When a robot backs into its dock, sprung contacts meet two live faces on a plastic block. Design one face; the block takes two, one above the other, 20 mm between their middles.

- The dock gives 54.6 V and 3 A. Its contact may land 40 mm off to either side and 4 mm high or low, and it wipes the face at every docking.
- The block's front wall is 2.5 mm thick. It has two upright slots, 6.4 × 1.0 mm, 109.2 mm apart, relieved at the front on the sides that face each other.
- Behind the wall's front face, 29 mm is free, up to a steel panel. Behind the slots at one end, the panel has an opening 18 mm wide and 36 mm high for the leads.
- The lead ends in a standard 6.3 × 0.8 mm receptacle.
- It goes in from the front, without tools behind, and must stay in.
- Quantity: 3,000 a year.

Contact face, terminal and fastening can be one strip of 0.8 mm brass, because the receptacle asks for just that thickness. I laser-cut it and bend both ends back. Nickel plating keeps the wiped face from tarnishing.

The face is 12 mm wide, so a contact 4 mm off in height still lands on it, and 8 mm stays clear between the two poles. It is 110 mm long over the bends, enough for 40 mm to either side.

Each end becomes a tab 6.3 mm wide that reaches 16 mm behind the wall's front face. One takes the receptacle; both hold the strip. At 3 A the tab's 5 mm² carries 0.6 A/mm², so heat is no concern.

Small barbs on both edges of each tab stand 0.4 mm proud. They squeeze through the slot and catch 0.2 mm behind the 2.5 mm wall, so the strip needs no screws.

The receptacle, though, pushes the strip forward as it goes on, with up to about 80 N. That tab's two barbs overlap the slot's ends by 0.35 mm each at best, which puts 0.56 mm² on the plastic: at 50 MPa they hold 28 N. So hold the face against the block with a thumb while the receptacle is pushed on.

The model, in FreeCAD:

```python
"""Charging strip, drawn lying flat: z = 0 is the front face of the block's wall, and z points out of it, toward the dock."""

import FreeCAD as App
import Part
from FreeCAD import Vector

CHARGER_WALL = 2.5
BARB = (0.4, 3)
STRIP_L = 110
STRIP_W = 12
STRIP_T = 0.8
STRIP_TAB = (6.3, 16)
SIDES = (1, -1)


def arch(half, top, radius):
    """Block as wide as the tabs, from their tips up to top, with its two upper ends rounded."""
    block = Part.makeBox(2 * half, STRIP_TAB[0], top + STRIP_TAB[1], Vector(-half, -STRIP_TAB[0] / 2, -STRIP_TAB[1]))
    ends = [e for e in block.Edges
            if abs(e.CenterOfMass.z - top) < 1e-4 and abs(abs(e.CenterOfMass.x) - half) < 1e-4]
    return block.makeFillet(radius, ends)


def make_charging_strip():
    end, face = (STRIP_L - STRIP_T) / 2, STRIP_T / 2
    edge, catch = STRIP_TAB[0] / 2, -CHARGER_WALL - 0.2

    # strip with both ends folded down into tabs; the inner bend radius is its thickness
    folded = arch(end + face, STRIP_T, 2 * STRIP_T).cut(arch(end - face, 0, STRIP_T))

    plate = Part.makeBox(STRIP_L - 6, STRIP_W, STRIP_T, Vector(-(STRIP_L - 6) / 2, -STRIP_W / 2, 0))
    plate = plate.makeFillet(2, [e for e in plate.Edges if abs(e.Length - STRIP_T) < 1e-4])

    barbs = []
    for s in SIDES:  # barbs that catch behind the block's wall
        x = s * end - face
        points = [
            Vector(x, -edge, catch - BARB[1]),
            Vector(x, edge, catch - BARB[1]),
            Vector(x, edge + BARB[0], catch),
            Vector(x, -edge - BARB[0], catch),
        ]
        profile = Part.Face(Part.makePolygon(points + points[:1]))
        barbs.append(profile.extrude(Vector(STRIP_T, 0, 0)))

    return folded.multiFuse([plate] + barbs).removeSplitter()


result = make_charging_strip()
Part.show(result)
```
